The operator's control box stands on a short pole on top of a platform's railing. This part joins pole and railing.

- Railing: a level tube 50 wide and 30 high, its corners rounded by 3. Two sleeved holes of 9 go through it from top to bottom, 120 apart on its centreline, with the pole's axis midway.
- Pole: a polished tube, 48 outside and 475 long, cut square. Its cable runs outside it.
- The pole must come out for transport, and must neither turn nor lift in use.
- The box's top is 790 above the railing. An operator who steadies himself there may pull with 300 N in any direction: 300 × 0.79 = 237 N m.
- Whatever secures the pole should be reached from the platform's side.

Ten are made a year. The machine stands in a heated workshop.

A socket on a flat sole does the job, milled in one piece from C45 flat bar, so no weld sits where the pole's bending moment enters the sole.

The sole is 145 × 50 × 10, as wide as the railing. Two holes of 9 at ±60 take M8 bolts through the sleeved holes, clear of the socket. A pull across the railing is the hard case, because the sole tips over the edge of the tube's flat, 22 from the bolts: 237 N m / 0.022 m = 10.8 kN, or 5.4 kN for each M8.

The socket is 68 across and 40 high overall. Its bore of 48.2 is 30 deep and leaves the 10 mm floor solid, so the pole stands on it. One M8 set screw, 26 up on the platform's side, stops the pole turning or lifting. The wall of 9.9 takes the whole length of a 10 mm screw, and nothing sticks out.

Seen from above, radii of 12 blend socket and sole.

The model, in build123d:

```python
"""Pole foot."""

from build123d import *

def grid(us, vs):
    return [(u, v) for u in us for v in vs]


POST_H = 50
POLE_D = 48
POLE_FOOT_HOLES = grid((-60, 60), [0])
POLE_SOCKET_D = 68
POLE_FOOT_T = 10
CUT = Mode.SUBTRACT
CENTRE = [(0, 0)]


def point(axis, level, place):
    u, v = place
    return {"X": (level, u, v), "Y": (u, level, v), "Z": (u, v, level)}[axis]


def boss(axis, diameter, span, places=CENTRE, mode=Mode.ADD):
    """Cylinders along an axis."""
    with Locations([point(axis, sum(span) / 2, place) for place in places]):
        Cylinder(diameter / 2, abs(span[1] - span[0]), rotation={"X": (0, 90, 0), "Y": (90, 0, 0), "Z": (0, 0, 0)}[axis], mode=mode)


def drill(axis, diameter, span, places=CENTRE):
    boss(axis, diameter, span, places, CUT)


with BuildPart() as foot:
    with BuildSketch() as sole:
        RectangleRounded(145, POST_H, 10)
        Circle(POLE_SOCKET_D / 2)
        fillet(sole.vertices().sort_by_distance((0, 0, 0))[:4], 12)
    extrude(amount=POLE_FOOT_T)
    boss("Z", POLE_SOCKET_D, (0, 40))
    drill("Z", POLE_D + 0.2, (POLE_FOOT_T, 40))
    drill("Z", 9, (0, POLE_FOOT_T), POLE_FOOT_HOLES)
    drill("Y", 8, (0, POLE_SOCKET_D / 2), [(0, 26)])

result = foot.part
```
